- A dark band round the nose of a restaurant robot takes scuffs from chair legs and door frames, so that the white skirt behind it does not.
- Datum: robot centre on the floor, y rearward.
- Skirt face to cover: upright, an R397 arc through y −276, running 17 degrees to each side into R172 arcs about (±66, −94).
- A ledge on the skirt overhangs the band, its underside 73.6 high at the nose and 72.0 at y −157, where the ledge runs out into the skirt.
- The skirt's foot is 33 high at the nose, but for an 8 mm wide gate tab in the middle that comes down to 30.3. Side lights begin at y −84.
- A touch must pass through to a contact strip behind the skirt; a steel bar there takes hard pushes.
- Room: within 310 mm of the centre, at least 25 above the floor.
- Wet mopping; 2,000 a year.

The band only has to wear, since the bar behind takes the force. It is a moulded ABS skin coloured right through, so a scratch shows no other colour.

It follows the skirt's arcs at 2.85 mm thick, with 0.15 mm left for the bond. Its outer face is then an R400 arc through y −279. A thin skin bonded all over moves with the skirt and passes a light touch on.

At the nose it reaches from 30 to just over 73 mm. That hides the skirt's lower edge and leaves 0.3 mm under the ledge. Toward the sides the upper edge falls away in two slopes with rounded corners, and the band ends at y −124, well ahead of the lights. There the sides still close in toward the nose, so the mould opens straight forward without slides. The gate sits on the lower edge, out of sight.

The model, in OpenSCAD:

```openscad
// Bumper band.

$fn = 480;

BASE_HALF_W = 250;
BASE_HALF_L = 279;
NOSE_R = 400;
CORNER_R = 175;
NOSE_ANGLE = 17;
SKIRT_Z = 30;
BAND_TOP = 73;
FRONT_SKIRT = [[20, 3, 0], [76, 3, 0], [216, 9, 0]];  // height, inset from the plan, set-back of the nose

function unit(v) = v / norm(v);

// Points along an arc, without its first one.
function arc(centre, r, a0, a1) =
    let (n = ceil(abs(a1 - a0) * $fn / 360))
    [for (i = [1:n]) let (a = a0 + (a1 - a0) * i / n) centre + r * [cos(a), sin(a)]];

// A rounded convex corner at p, coming from a and going on to b, counterclockwise.
function rounded(a, p, b, r) =
    let (
        back = unit(a - p),
        ahead = unit(b - p),
        half = acos(back * ahead) / 2,
        centre = p + unit(back + ahead) * r / sin(half),
        start = atan2(back.x, -back.y)
    )
    concat([p + back * r / tan(half)], arc(centre, r, start, start + 180 - 2 * half));

// A side profile (y, z) through the whole width.
module across(profile) {
    rotate([90, 0, 90])
        linear_extrude(height = 600, center = true)
            polygon(profile);
}

// The front half of the base's plan.
module plan(inset = 0) {
    reach = NOSE_R - CORNER_R;
    corner = [reach * sin(NOSE_ANGLE), NOSE_R - BASE_HALF_L - reach * cos(NOSE_ANGLE)];
    swell = BASE_HALF_W - CORNER_R - corner.x;
    span = (pow(swell, 2) + pow(corner.y, 2)) / (2 * swell);
    blend = asin(corner.y / span);
    right = concat(
        arc([0, NOSE_R - BASE_HALF_L], NOSE_R - inset, -90, NOSE_ANGLE - 90),
        arc(corner, CORNER_R - inset, NOSE_ANGLE - 90, blend),
        arc([BASE_HALF_W - CORNER_R - span, 0], span + CORNER_R - inset, blend, 0)
    );
    polygon(concat(
        [[0, inset - BASE_HALF_L]],
        right,
        [for (i = [len(right) - 1:-1:0]) [-right[i].x, right[i].y]]
    ));
}

module band() {
    foot = [-124, SKIRT_Z + 2];
    belly = [-132, 50];
    shoulder = [-178, BAND_TOP - 1];
    top = [-290, BAND_TOP + 0.4];

    intersection() {
        translate([0, 0, SKIRT_Z - 5])
            linear_extrude(height = BAND_TOP - SKIRT_Z + 10)
                difference() {
                    plan();
                    plan(FRONT_SKIRT[0][1] - 0.15);
                }
        across(concat(
            [[-290, SKIRT_Z], foot],
            rounded(foot, belly, shoulder, 8),
            rounded(belly, shoulder, top, 8),
            [top]
        ));
    }
}

band();
```
